A racing drone's camera needs a mount that lets the pilot set its tilt by hand, from level to 45° up, with a firm stop at both ends. Datum: on the frame plate, right under the tilt axis; y forward, z up.

- The camera case is 26 mm wide and 26 mm high, with 6 mm corner radii seen from the front, and 0.8 mm chamfers round its front and back faces. It reaches 8 mm behind and 4 mm ahead of the axis, which lies at z = 17.
- Each side has two M2 threads: one on the axis, one 4.95 mm behind and 4.95 mm below it when level. Spring washers, 5 mm across, go under the screw heads.
- The frame plate has two 3.2 mm holes at (±6.5, −15). Between them, at (0, −15), a 5 mm aerial guide rises 1.5 mm above the plate.
- The cover's walls stand at least 17 mm either side of the middle.

The camera weighs 14 g, and 0.76 N at full thrust. Expect crashes. 3,000 a year.

Two side walls and a floor make a U, so I laser-cut it from 1.5 mm 5052 aluminium and fold it twice, with a 1.5 mm inside radius. This grade bends without cracking, and a bent wing can often be straightened after a crash.

The wings stand 26 mm apart, so the screws clamp them on the case and friction holds the angle. Outside, the bracket is 29 mm wide.

Each wing has a 2.3 mm pivot hole and an arc slot of the same width, 7 mm from it. The slot's ends meet the second screw at 0 and at 45°, so no separate stop is needed.

The lower rear edge of the case swings closest to the floor. Its corner lies 14.86 mm from the axis, and the floor's top 15.5 mm, so 0.64 mm remains.

The floor runs back to y = −20. At y = −15 two 3.2 mm holes take the mounting screws behind the case, and a 5.2 mm hole fits round the aerial guide. The wings slope down towards the back.

The model, in build123d:

```python
"""Camera bracket."""

import math
from build123d import *

FOOT_T = 3
LEG_H = 47
PLATE_T = 3
ARM_T = 3
BOARD_T = 1.6
STRIP_Z = FOOT_T + LEG_H
ARM_Z = STRIP_Z + BOARD_T + ARM_T  # underside of the frame plate, from the ground up
PLATE_TOP = ARM_Z + PLATE_T
M3_HOLE = 3.2
CAMERA_AT = (0, 96, ARM_Z + 20)
CAMERA_W = 26
TILT = 45
LOCK_R = 7
LOCK_ANGLE = 225
M2 = 2
M2_HOLE = 2.3
BRACKET_T, BRACKET_BEND, BRACKET_BACK, BRACKET_FRONT, BRACKET_SCREW = 1.5, 1.5, 20, 5, (6.5, 81)
HOLDER_HOLE = 5.2
SIDES = (1, -1)


def both_sides(*points):
    return [(side * x, y) for x, y in points for side in SIDES]


def rounded_outline(corners):
    """A face through corners x, y, each rounded to its radius."""
    with BuildSketch() as outline:
        with BuildLine():
            Polyline(*[(x, y) for x, y, _ in corners], close=True)
        make_face()
        for x, y, radius in corners:
            if radius:
                fillet(outline.vertices().sort_by_distance((x, y, 0))[0], radius)
    face = outline.face()
    return face if face.normal_at().Z > 0 else -face


PIVOT_H = CAMERA_AT[2] - PLATE_TOP
STOP_GAP = math.degrees((M2_HOLE - M2) / 2 / LOCK_R)


def bracket_wing():
    """A side of the bracket in y and z, with the pivot hole and the arc slot whose ends stop the tilt."""
    with BuildSketch() as wing:
        add(rounded_outline([(-BRACKET_BACK, 0, 0), (BRACKET_FRONT, 0, 0), (BRACKET_FRONT, PIVOT_H + 5, 4.5), (-6, PIVOT_H + 5, 5), (-BRACKET_BACK, 8, 3)]))
        with Locations((0, PIVOT_H)):
            Circle(M2_HOLE / 2, mode=Mode.SUBTRACT)
        with BuildLine(mode=Mode.PRIVATE) as path:
            CenterArc((0, PIVOT_H), LOCK_R, LOCK_ANGLE + STOP_GAP, TILT - 2 * STOP_GAP)
        SlotArc(path.edges()[0], M2_HOLE, mode=Mode.SUBTRACT)
    return wing.sketch


outer, high = CAMERA_W / 2 + BRACKET_T, PIVOT_H + 6
with BuildPart() as bracket:
    with BuildSketch(Plane.XZ.offset(-BRACKET_FRONT)):
        add(rounded_outline([(-outer, high, 0), (-outer, 0, BRACKET_BEND + BRACKET_T), (outer, 0, BRACKET_BEND + BRACKET_T), (outer, high, 0),
                             (CAMERA_W / 2, high, 0), (CAMERA_W / 2, BRACKET_T, BRACKET_BEND), (-CAMERA_W / 2, BRACKET_T, BRACKET_BEND), (-CAMERA_W / 2, high, 0)]))
    extrude(amount=BRACKET_BACK + BRACKET_FRONT)
    extrude(Plane.YZ * bracket_wing(), amount=CAMERA_W, both=True, mode=Mode.INTERSECT)
    with Locations(*both_sides((BRACKET_SCREW[0], BRACKET_SCREW[1] - CAMERA_AT[1]))):
        Hole(M3_HOLE / 2)
    with Locations((0, BRACKET_SCREW[1] - CAMERA_AT[1])):
        Hole(HOLDER_HOLE / 2)

result = bracket.part
```
